Grippers are bolted to this part at the end of a palletizing robot and are changed often. Heights count upward from the gripper's face.

- Gripper: ISO 9409-1-200-6-M12, with six M12 on a 200 mm circle, a 125 mm centring bore and a 12 mm dowel midway between two screws.
- Reducer above: flat face 190 across with a 146 mm pocket that a spigot may enter by 8 mm; 18 M10 threads, 21 deep, on a 166 mm circle. Round that face the reducer's case, which does not turn with this part, comes within 3 mm of it.
- The pocket holds oil. A ring in its wall, 2 to 6 mm in from the face, seals on the spigot. It must drain downward through an M14x1.5 plug whose head is 19 across and 4 high, clear of the gripper's spigot.
- A pointed feeler comes from outside, sloping 10° down, and must find a notch at radius 115, height 15.
- 470 kg hanging; 5.3 kNm peak about the axis.
- 300 a year.

Frequent gripper changes wear threads, so the part is 42CrMo4, turned from both sides and then drilled. It is a disc 230 across and 25 thick, with the six M12 threads right through. The gripper's screws may enter them by 25 mm at most: a longer one can strike the reducer's case, and then feels tight without clamping the gripper.

The 18 reducer screws go in from the gripper's side. Their heads sink into 11 mm counterbores, with 14 mm of steel under them. At 83 mm radius, 5.3 kNm asks for 64 kN of friction. Eighteen M10 screws at 50 kN each and a friction of 0.12 give 108 kN.

An 8 mm spigot centres the disc in the reducer's pocket. The centring bore is also 8 deep, and the drain plug is sunk 5 mm below its floor, so the head stays 1 mm clear of the gripper. The notch is a drill point in the rim.

The standard fixes the dowel's place, and one counterbore lies beside it with only 2 mm between them. At the gripper's screws, 100 mm out, 5.3 kNm asks for 53 kN. Six M12 of class 12.9, at 74 kN each, give 53 kN of friction, with nothing to spare; of class 8.8, at 43 kN, they give only 31 kN. So grippers need class 12.9 screws and always the dowel, which bears what friction leaves. Even 22 kN is only 195 MPa of shear in a hardened 12 mm pin, and it pushes along the circle, not into the 2 mm wall.

The model, in OpenSCAD:

```openscad
// Tool flange.

$fn = 96;

// Wrist reducer
OUT_PCD = 166;
OUT_N = 18;
POCKET_D = 146;

SPIGOT_H = 8;
SLIP = 0.02;

// ISO 9409-1-200-6-M12: holes, centring bore and dowel
TOOL_D = 230;
TOOL_T = 25;
TOOL_PCD = 200;
TOOL_BORE = 125;
TOOL_M = 12;

NOTCH_D = 10;
CLEAR = 11;  // for M10
PLUG_M = 14;
PLUG_PITCH = 1.5;

TOOL_SINK = 11;
TOOL_DRAIN = 13;  // the pocket's oil drain is sunk into the centring bore's floor
BORE_H = 8;
eps = 0.01;

TOOL_PROFILE = [
    [0, BORE_H], [TOOL_BORE / 2, BORE_H], [TOOL_BORE / 2, 1], [TOOL_BORE / 2 + 1, 0],
    [TOOL_D / 2 - 1, 0], [TOOL_D / 2, 1], [TOOL_D / 2, TOOL_T - 1], [TOOL_D / 2 - 1, TOOL_T],
    [(POCKET_D - SLIP) / 2, TOOL_T], [(POCKET_D - SLIP) / 2, TOOL_T + SPIGOT_H - 1],
    [POCKET_D / 2 - 1, TOOL_T + SPIGOT_H], [0, TOOL_T + SPIGOT_H]
];

module ring_of(pcd, count, start = 0) {
    for (k = [0 : count - 1])
        rotate([0, 0, start + 360 * k / count])
            translate([pcd / 2, 0, 0])
                children();
}

// A drilled hole, up from z = 0, with the drill's point at its end
module drill(d, depth) {
    rotate_extrude()
        polygon([[0, -1], [d / 2, -1], [d / 2, depth], [0, depth + 0.3 * d]]);
}

module screw_hole() {
    translate([0, 0, -eps])
        cylinder(d = 18, h = TOOL_SINK + eps);
    translate([0, 0, TOOL_SINK])
        drill(CLEAR, TOOL_T - TOOL_SINK + 1);
}

module drain() {
    // drain plug seat
    translate([0, 0, BORE_H - eps])
        cylinder(d = 22, h = TOOL_DRAIN - BORE_H + eps);
    translate([0, 0, TOOL_DRAIN]) {
        translate([0, 0, -1])
            cylinder(d = PLUG_M, h = 16 + 1);
        drill(PLUG_M - PLUG_PITCH, TOOL_T - 4);
    }
}

// The notch is a drill's point
module notch() {
    translate([TOOL_D / 2, 0, 15])
        rotate([0, 80, 0])
            translate([0, 0, 0.5])
                mirror([0, 0, 1])
                    drill(NOTCH_D, 1);
}

difference() {
    rotate_extrude($fn = 360)
        polygon(TOOL_PROFILE);

    ring_of(OUT_PCD, OUT_N, 180 / OUT_N)
        screw_hole();

    // tool screws
    ring_of(TOOL_PCD, 6)
        translate([0, 0, -1])
            cylinder(d = TOOL_M, h = TOOL_T + 2);

    drain();
    notch();

    // dowel
    rotate([0, 0, -30])
        translate([TOOL_PCD / 2, 0, 0])
            drill(TOOL_M, 14);
}
```
